- Carries the outer rotor ring of a flat motor on its gear shaft. Peak torque 1.9 N m, 900 rpm.
- Datum: case front face z = 0; all parts lie at negative z.
- Gear shaft: 14 teeth, module 0.4, tips ground to 6.02 mm, from z = -13 to -19.5.
- Steel ring: 64.6 mm bore, 67.6 mm outside, z = -8.5 to -18.
- Inside it: 28 magnets, 5.6 mm wide, rear ends at z = -15.5, to be evenly spaced.
- Stator: 60 mm across, winding to z = -17.15.
- Carrier plate: 10.8 mm bore, rear at z = -17.5.
- Cover floor behind: z = -20.
- Bearing: 10 mm bore, z = -19.7 to -23.7, inner ring 11.2 mm outside.
- Encoder pinion: 9.1 mm bore with a flat 4.05 mm from the axis, z = -24 to -25.5.
- Encoder magnet: 6 x 1.5, flush at z = -25.5.
- 3,000 a year.

There are 2.5 mm between carrier plate and cover floor for a turning web. It is 1.4 mm thick, from z = -18 to -19.4, and so clears the plate by 0.5 mm and the floor by 0.6 mm. 7075-T6 keeps it light and strong. Six windows leave spokes 5 mm wide and take out more mass.

The rim is 64.68 mm outside, 0.08 mm over the steel ring's bore. Aluminium grows more than steel, so the fit tightens as the motor warms. The rim's front edge is milled into a comb of 28 gaps, 5.7 mm wide, which spaces the magnets without a jig.

The hub is broached to the shaft's own tooth form, 5.3 mm inside and 6.0 mm outside. The ground tips press in by 0.02 mm and centre the disc, while the flanks carry the torque: 1,930 / 2.83 = 682 N on about 30 mm², or 23 MPa.

Behind the web come the bearing journal, then a 9 mm seat with a flat for the pinion, and a pocket for the magnet.

CAD program (build123d, mm):

```python
"""Rotor disc. Its hub takes the sun at the front; behind the web it carries the hub bearing, the encoder's pinion and its magnet."""

from functools import cache
from math import acos, cos, degrees, dist, pi, radians, sin, tan
from build123d import *

LEAD_IN, EDGE = 0.3, 0.2
PRESS = 0.02
HUB_BEARING = (10, 15, 4, 11.2, 13.6)
HUB_D, HUB_SEAT_D, _, HUB_SHOULDER_D, _ = HUB_BEARING
TIGHT = 0.006
MODULE, SUN_TEETH = 0.4, 14
PRESSURE_ANGLE, BACKLASH = 20, 0.02  # the gear shaft's teeth are so much thinner
SPLINE_D, SPLINE_BORE, SPLINE_PILOT, HUB_FRONT = 6, 5.3, 5.2, -13
STATOR_D = 60
POLES = 28
AIR_GAP = 0.3
MAGNET_T = 2
MAGNET_W = 5.6
YOKE_T = 1.5
YOKE_BORE = STATOR_D + 2 * (AIR_GAP + MAGNET_T)
YOKE_D = YOKE_BORE + 2 * YOKE_T
MAGNET_REAR = -15.5
WEB_FRONT, WEB_REAR, RIM_BORE, COMB_H, COMB_GAP, YOKE_PRESS = -18, -19.4, 62, 0.8, MAGNET_W + 0.1, 0.08
HUB_SHOULDER, PINION_FRONT, HUB_END, PINION_SEAT_D, PINION_FLAT = -19.7, -24, -25.5, 9, 4
SPOKES, SPOKE_W, WINDOW_DS, WINDOW_RADIUS = 6, 5, (22, 55), 3.2
SENSOR_MAGNET = (6, 1.5)  # 87 mT at the encoder chip behind it
PLASTIC_BOND = 0.1  # on the diameter: room for glue round the encoder magnet


def polar(r, angle):
    return r * cos(radians(angle)), r * sin(radians(angle))


def chamfered(corners):
    """(radius, z) points from corners (diameter, z) or (diameter, z, chamfer)."""
    plain, points = [(c[0] / 2, c[1]) for c in corners], []
    for k, corner in enumerate(corners):
        here = plain[k]
        if len(corner) == 2:
            points.append(here)
            continue
        for other in (plain[k - 1], plain[(k + 1) % len(plain)]):
            share = corner[2] / dist(here, other)
            points.append(tuple(a + (b - a) * share for a, b in zip(here, other)))
    return points


def half_section(*corners):
    with BuildSketch(Plane.XZ) as sketch:
        Polygon(*chamfered(corners), align=None)
    return sketch.sketch


def flank(module, teeth, thinner, root, tip):
    """One side of the tooth on +x, as (radius, angle) from root to tip."""
    pitch = module * teeth / 2
    base = pitch * cos(radians(PRESSURE_ANGLE))
    involute = lambda r: tan(acos(base / r)) - acos(base / r)
    half = lambda r: degrees((pi * module / 2 - thinner) / (2 * pitch) + involute(pitch) - involute(max(r, base)))
    start = max(root, base)
    radii = [start + (tip - start) * k / 4 for k in range(5)] if tip > base else [tip]
    return [(r, half(r)) for r in ([root] if root < base else []) + radii]


def toothed(side, teeth, turn=0, bottom=None):
    """The outline of a wheel whose teeth have that side; with bottom, the gaps are rounded down to that radius."""
    (root, foot), (tip, crest) = side[0], side[-1]
    with BuildLine() as tooth:
        for way in (-1, 1):
            points = [polar(r, way * a) for r, a in side]
            if foot == side[1][1]:
                Line(points.pop(0), points[0])
            if len(points) > 1:
                Spline(*points)
        ThreePointArc(polar(tip, -crest), (tip, 0), polar(tip, crest))
        ThreePointArc(polar(root, foot), polar(bottom or root, 180 / teeth), polar(root, 360 / teeth - foot))
    return upward(Face(Wire([edge.rotate(Axis.Z, turn + 360 * k / teeth) for k in range(teeth) for edge in tooth.edges()])))


SPLINE = flank(MODULE, SUN_TEETH, BACKLASH + PRESS / 2, SPLINE_BORE / 2, SPLINE_D / 2)


def upward(sketch):
    return Sketch([face if face.normal_at().Z > 0 else -face for face in sketch.faces()])


def at_z(z, sketch):
    return Plane.XY.offset(z) * upward(sketch)


RIM_FRONT, HUB_K5 = MAGNET_REAR + COMB_H, HUB_D + TIGHT
MAGNET_SEAT_D, MAGNET_FLOOR = SENSOR_MAGNET[0] + PLASTIC_BOND, HUB_END + SENSOR_MAGNET[1]
DISC_SECTION = [(SPLINE_PILOT, HUB_FRONT, LEAD_IN), (HUB_D, HUB_FRONT, LEAD_IN), (HUB_D, WEB_FRONT), (RIM_BORE, WEB_FRONT), (RIM_BORE, RIM_FRONT), (YOKE_BORE + YOKE_PRESS, RIM_FRONT, LEAD_IN), (YOKE_BORE + YOKE_PRESS, WEB_FRONT),
                (YOKE_D, WEB_FRONT), (YOKE_D, WEB_REAR, EDGE), (HUB_SHOULDER_D, WEB_REAR), (HUB_SHOULDER_D, HUB_SHOULDER), (HUB_K5, HUB_SHOULDER), (HUB_K5, PINION_FRONT, EDGE), (PINION_SEAT_D, PINION_FRONT),
                (PINION_SEAT_D, HUB_END, LEAD_IN), (MAGNET_SEAT_D, HUB_END, EDGE), (MAGNET_SEAT_D, MAGNET_FLOOR), (SPLINE_PILOT, MAGNET_FLOOR)]


@cache
def rotor_windows():
    with BuildSketch() as windows:
        Circle(WINDOW_DS[1] / 2)
        Circle(WINDOW_DS[0] / 2, mode=Mode.SUBTRACT)
        with PolarLocations(WINDOW_DS[1] / 4, SPOKES, 180 / SPOKES):
            Rectangle(WINDOW_DS[1] / 2 + 2, SPOKE_W, mode=Mode.SUBTRACT)
        fillet(windows.vertices(), WINDOW_RADIUS)
    return windows.sketch


with BuildPart() as disc:
    revolve(half_section(*DISC_SECTION), Axis.Z)
    extrude(at_z(WEB_REAR, rotor_windows()), WEB_FRONT - WEB_REAR, mode=Mode.SUBTRACT)
    # A comb on the rim spaces the magnets
    with BuildSketch(Plane.XY.offset(MAGNET_REAR)):
        with PolarLocations(RIM_BORE / 2, POLES):
            Rectangle(2 * YOKE_T + MAGNET_T, COMB_GAP)
    extrude(amount=COMB_H, mode=Mode.SUBTRACT)
    extrude(at_z(HUB_END, toothed(SPLINE, SUN_TEETH)), HUB_FRONT - HUB_END, mode=Mode.SUBTRACT)
    with Locations((PINION_FLAT, 0, PINION_FRONT)):
        Box(HUB_D, HUB_D, PINION_FRONT - HUB_END, align=(Align.MIN, Align.CENTER, Align.MAX), mode=Mode.SUBTRACT)

result = disc.part
```
